A drive wheel for a cleaning robot consists of this hub and a soft tyre that is moulded over it. Datum: the wheel's mid-plane, z toward the gearbox.

Requirements:
- The tyre is 65 mm across, 20 wide and 4.5 thick.
- A knurled steel axle end, 4.4 mm across, comes in from +z and ends at z -6. From z 9.4 it widens, to 5 mm at z 10.
- The gearbox's bush begins at z 10 and must not be touched.
- The wheel carries up to 26.5 N and passes on 0.3 N m in both directions.
- It has to stand the heat and pressure of the tyre's mould, and wet floors.
- 120,000 a year.

The tyre's mould presses hot plastic onto this piece, so it needs a plastic that stays stiff when warm. PA6 does, and it is tough enough to be pressed onto a knurl. But soaked through on wet floors it would grow by about 2 %: the bore would go from 4.34 to 4.43 mm, and the 4.4 mm axle end would come loose. So the hub is of PBT, which is stiff and tough enough too and grows by only about 0.1 %: the bore stays 0.056 mm tight. The tyre's designer is asked for a grade that bonds to PBT.

The hub parts at its middle, where a 2.2 mm web joins rim and boss. Both halves then draw outward without slides, and the tyre covers the parting line. The rim has R28 and tapers by 0.2 mm toward each edge. Six ribs on each side, 1.5 mm thick, stiffen it, but they can't hold it up against the moulding pressure: at only 10 N/mm² the rim, 1.9 mm thick, would bear 10 x 28 / 1.9 = 147 N/mm², far more than PBT stands. The tyre's mould must back the rim with steel that fills the pockets between the ribs from both sides.

The boss is about 9 mm across and ends at z 9.8, just short of the bush. Its bore is 4.34 mm, so 0.06 mm tight, and grips the axle over 6.7 mm: 300 N mm on that cylinder is 1.5 N/mm² of shear. Ahead of the grip the bore opens to 4.7 mm, which guides the axle in. At the boss's end the axle is already 4.8 mm across and would meet a plain mouth 0.1 mm before the hub is home, so the mouth has a chamfer of 0.3 mm, which leaves 0.09 mm all round. The end away from the gearbox stays closed.

The model, in build123d:

```python
"""Wheel hub, of PBT."""

from functools import cache
from math import radians, tan
from build123d import *

SIDES = (-1, 1)
DRAFT = 1.0
RIB_DRAFT = 0.6
PRESS = 0.06
LEAD_IN = 0.3
TYRE_W = 20
RIM_R = 28
AXLE_END_D = 4.4


def box(x0, x1, y0, y1, r=0):
    with BuildSketch() as s:
        with Locations(((x0 + x1) / 2, (y0 + y1) / 2)):
            RectangleRounded(abs(x1 - x0), abs(y1 - y0), r) if r else Rectangle(abs(x1 - x0), abs(y1 - y0))
    return s.sketch


def outline(*corners):
    """A polygon; a third number rounds that corner."""
    if sum(a[0] * b[1] - a[1] * b[0] for a, b in zip(corners, corners[1:] + corners[:1])) < 0:
        corners = corners[::-1]
    with BuildSketch() as s:
        with BuildLine():
            Polyline(*[c[:2] for c in corners], close=True)
        make_face()
        for x, y, r in [c for c in corners if len(c) == 3]:
            fillet(s.vertices().sort_by_distance((x, y, 0))[0], r)
    return s.sketch


def drawn(sketch, z0, z1, draft=None, on=Plane.XY):
    """The sketch at z0, extruded to z1 and narrowing by the draft. Up to 3 high it has none unless one is given."""
    height, solids = abs(z1 - z0), []
    draft = RIB_DRAFT * (height > 3) if draft is None else draft
    for face in sketch.faces():
        face = face if face.normal_at().Z > 0 else -face
        solid = Solid.extrude_taper(face, (0, 0, height), draft) if draft else Solid.extrude(face, (0, 0, height))
        solids.append((solid if z1 > z0 else solid.mirror(Plane.XY)).moved(on.location * Location((0, 0, z0))))
    return solids


def pad(sketch, z0, z1, draft=None, on=Plane.XY, mode=Mode.ADD):
    add(drawn(sketch, z0, z1, draft, on), mode=mode)


def post(d, z0, z1, at=((0, 0),), draft=None, on=Plane.XY, mode=Mode.ADD):
    """Round bosses, d across at z0."""
    height = abs(z1 - z0)
    less = height * tan(radians(RIB_DRAFT * (height > 3) if draft is None else draft))
    feet = [Plane(on.from_local_coords((x, y, z0)), on.x_dir, on.z_dir * (1 if z1 > z0 else -1)) for x, y in at]
    add([Solid.make_cone(d / 2, d / 2 - less, height, foot) if less else Solid.make_cylinder(d / 2, height, foot) for foot in feet], mode=mode)


def hole(d, z0, z1, at=((0, 0),), draft=0, on=Plane.XY):
    post(d, z0, z1, at, draft, on, Mode.SUBTRACT)


def spun(*profile):
    """The profile (r, z) revolved about z, with its seam at +y."""
    return Solid.revolve(Plane.YZ * outline(*profile).face(), 360, Axis.Z)


def turned(*profile, mode=Mode.ADD):
    add(spun(*profile), mode=mode)


@cache
def make_wheel_hub():
    half = TYRE_W / 2
    with BuildPart() as p:
        turned((RIM_R, 0), (RIM_R - 0.2, half), (RIM_R - 1.9, half), (RIM_R - 2.1, 1.1), (4.6, 1.1), (4.4, half - 0.2), (0, half - 0.2),
               (0, -half + 1), (4.4, -half + 1), (4.6, -1.1), (RIM_R - 2.1, -1.1), (RIM_R - 1.9, -half), (RIM_R - 0.2, -half))
        with PolarLocations(0, 6):
            for way in SIDES:
                pad(box(4, RIM_R - 1.2, -0.75, 0.75), 0, way * (half - 2))
        hole(AXLE_END_D - PRESS, 1.2, -half + 3.6)
        hole(AXLE_END_D + 0.3, half, 1.2, draft=DRAFT)
        hole(AXLE_END_D + 0.3 + 2 * LEAD_IN, half - 0.2, half - 0.3 - LEAD_IN, draft=45)  # the mouth's chamfer, clear of the axle's cone
    return p.part


result = make_wheel_hub()
```
